- Joins a steel trunking casing to a corrugated conduit and forms the watertight room between them, round 400 V wires.
- Datum: x runs along the axis from the casing's open end; z is up.
- Casing: 46 mm square, 0.8 mm wall, ends at x = 130. A folded seam inside the +y wall reaches in to y = 19 between z = 9 and 20. Top and bottom each have a 6 × 6 mm tab at x = 89 that can be bent inward 13°.
- A welded cover closes the room at x = 60.5.
- Conduit: 34.5 mm outside, with a sealing ring of 35.7 mm. Its clamp has a 38.4 mm square plate that bears outward at x = 143.5, and takes a 4 mm countersunk screw from top and bottom at x = 135.5. An O-ring in each screw's cone seals its hole.
- An earth stud, 9 mm with 7 mm flats, passes the −y wall at x = 103.5, z = −5.5. It must carry no pull. An O-ring between its collar and the wall's inside seals its hole.
- Load: 200 N along the conduit, either way.
- Indoors, IP55. 20,000 a year.

A sealed, insulating shape with this many interfaces is a moulding; glass-filled PA6 V0 gives it stiffness and flame resistance.

A notched square spigot fills the casing and clears the seam. Its room is 38.6 mm square at the floor and widens with draft, so inside the casing the wall thins from 2.6 mm to 1.4 mm at the rim.

For a pull, the clamp's plate bears on the floor round the conduit's opening, and the casing's tabs enter two pockets. These must stay blind to keep water out, so pads deepen the wall there: 1.25 mm of pocket leaves about 1.1 mm of plastic. For a push, ribs and pads stop on the casing's end at x = 130.

The neck's bore is 34.8 mm, so it squeezes the ring. A cone 37.2 mm wide and 3.5 mm long leads the ring in.

The stud's hole is 9.8 mm with flats 7.4 mm apart: the stud can float but not turn. Side cores form the pockets and cross holes.

CAD program (CadQuery, mm):

```python
"""Adapter."""

from math import radians, tan
import cadquery as cq

DRAFT, ROOT_R = 0.5, 0.4  # of all mouldings
RAIL, CASING_L, CASING_T, CASING_R = 46, 130, 0.8, 1.2
TAB_X = 89
TAB = 6
TAB_R = 2.5
EARTH_X = 103.5
EARTH_Z = -5.5
M4_CLEAR = 4.5
CARRIER_L = 57
SEAL_FITTED = 2
PLATE_T = 1.5
PLATE_X = CARRIER_L + SEAL_FITTED
BODY, BODY_L, BODY_R, WAIST_W, STOP_RIB_T = 44.2, 11.5, 2.2, 42, 3.2
FLANGE_T, FLANGE_EDGE_R = 4, 0.8
NECK_D, NECK_L, NECK_FILLET, NECK_BORE, NECK_LIP_R = 39, 22, 2, 34.8, 0.5
NECK_LEAD_D, NECK_LEAD_L = 37.2, 3.5  # leads the sealing ring into the bore
LOCK_X, LOCK_HEAD_D, LOCK_PAD_W = 135.5, 9, 12
PAD_D, PAD_FOOT_D, PAD_H, PAD_Z, TAB_POCKET = 14, 18, 0.8, 22.1, 1.25
ROOM, NOTCH_Y, NOTCH_Z = 38.6, 18.8, 8.8  # the notch clears the lock seam
FLANGE_X = CASING_L + BODY_L
FLOOR_X = FLANGE_X + FLANGE_T / 2
MOUTH_X = FLANGE_X + FLANGE_T + NECK_L
RIM_X = PLATE_X + PLATE_T
SLOPE = tan(radians(DRAFT))
STUD_HOLE_D = 9.8
STUD_HOLE_FLATS = 7.4
LUG_SEAT_L = 8
STUD_Y = CASING_T - RAIL / 2
ABOVE_BELOW = (1, -1)  # tab pockets and the clamp's screw holes lie at top and bottom


def spigot_section(size, radius):
    """The adapter's notched square, with all its faces moved in until it is that size."""
    half, inset = size / 2, (BODY - size) / 2
    side, knee = NOTCH_Y - inset, NOTCH_Z - inset * tan(radians(45 / 2))
    points = [  # (z, y)
        (half, -half),
        (half, side),
        (knee + half - side, side),
        (knee, half),
        (-half, half),
        (-half, -half),
        (half, -half),
    ]
    return cq.Sketch().polygon(points).vertices().fillet(radius)


pockets = (
    cq.Workplane("XY", origin=(TAB_X, 0, PAD_Z - TAB_POCKET / 2))
    .box(TAB, TAB, TAB_POCKET)
    .edges("|Z and >Y")
    .fillet(TAB_R)
)
pockets = pockets.union(pockets.mirror("XY"))

# flange and neck
adapter = (
    cq.Workplane("YZ", origin=(FLANGE_X, 0, 0))
    .placeSketch(cq.Sketch().rect(RAIL, RAIL).vertices().fillet(CASING_R + CASING_T))
    .extrude(FLANGE_T)
    .faces(">X")
    .edges()
    .fillet(FLANGE_EDGE_R)
)
neck_root = (FLANGE_X + FLANGE_T, 0, 0)
neck = cq.Solid.makeCone(NECK_D / 2, NECK_D / 2 - NECK_L * SLOPE, NECK_L, cq.Vector(neck_root), cq.Vector(1, 0, 0))
adapter = adapter.union(neck).edges(cq.selectors.NearestToPointSelector(neck_root)).fillet(NECK_FILLET)

# the body and spigot run from the flange towards -X
behind_flange = cq.Workplane("ZY", origin=(FLANGE_X, 0, 0))
waist = behind_flange.placeSketch(
    cq.Sketch().rect(RAIL - 1, WAIST_W).vertices().fillet(BODY_R + 1)
).extrude(BODY_L)
body = (
    behind_flange.placeSketch(cq.Sketch().rect(BODY, BODY).vertices().fillet(BODY_R))
    .extrude(BODY_L, combine=False, taper=DRAFT)
    .intersect(waist)  # the sides are recessed outside the casing
)
spigot = (
    cq.Workplane("ZY", origin=(CASING_L, 0, 0))
    .placeSketch(spigot_section(BODY - 2 * BODY_L * SLOPE, BODY_R))
    .extrude(CASING_L - RIM_X, taper=DRAFT)
)
# the ribs and the screws' pads stop on the casing's end
ribs = cq.Workplane("ZY", origin=(FLANGE_X, 0, 0)).rect(STOP_RIB_T, RAIL).extrude(BODY_L, taper=DRAFT)
lock_pads = cq.Workplane("ZY", origin=(FLANGE_X, 0, 0)).rect(RAIL, LOCK_PAD_W).extrude(BODY_L, taper=DRAFT)
adapter = adapter.union(body).union(spigot).union(ribs).union(lock_pads)

# room inside, and the neck's bore
room = (
    cq.Workplane("ZY", origin=(FLOOR_X, 0, 0))
    .placeSketch(spigot_section(ROOM, 2 * ROOT_R))
    .extrude(FLOOR_X - RIM_X, taper=-DRAFT)
)
bore_l = MOUTH_X - FLOOR_X
bore = cq.Solid.makeCone(
    NECK_BORE / 2,
    NECK_BORE / 2 + bore_l * SLOPE,
    bore_l,
    cq.Vector(FLOOR_X + NECK_LEAD_L, 0, 0),
    cq.Vector(1, 0, 0),
)
adapter = adapter.cut(room).cut(bore).edges(">X").fillet(NECK_LIP_R)
lead = cq.Solid.makeCone(
    NECK_LEAD_D / 2, NECK_BORE / 2, NECK_LEAD_L, cq.Vector(FLOOR_X, 0, 0), cq.Vector(1, 0, 0)
)
adapter = adapter.cut(lead)

# pads deepen the blind pockets, which the casing's tabs fill without play
for side in ABOVE_BELOW:
    pad = cq.Solid.makeCone(
        PAD_FOOT_D / 2, PAD_D / 2, PAD_H, cq.Vector(TAB_X, 0, side * (PAD_Z - PAD_H)), cq.Vector(0, 0, side)
    )
    adapter = adapter.union(pad)
adapter = adapter.cut(pockets)

# a pad backs the earth stud's O-ring on the casing
stud_pad = cq.Solid.makeCone(
    PAD_FOOT_D / 2, PAD_D / 2, PAD_H, cq.Vector(EARTH_X, STUD_Y + PAD_H, EARTH_Z), cq.Vector(0, -1, 0)
)
stud_hole = (
    cq.Workplane("XZ", origin=(EARTH_X, STUD_Y, EARTH_Z))
    .placeSketch(cq.Sketch().circle(STUD_HOLE_D / 2).rect(PAD_D, STUD_HOLE_FLATS, mode="i"))
    .extrude(-LUG_SEAT_L)
)
adapter = adapter.union(stud_pad).cut(stud_hole)

for side in ABOVE_BELOW:
    lock_plane = cq.Plane(origin=(LOCK_X, 0, side * RAIL / 2), xDir=(1, 0, 0), normal=(0, 0, side))
    adapter = adapter.copyWorkplane(cq.Workplane(lock_plane)).cskHole(
        M4_CLEAR, LOCK_HEAD_D, 90, depth=(RAIL - ROOM) / 2
    )

result = adapter
```
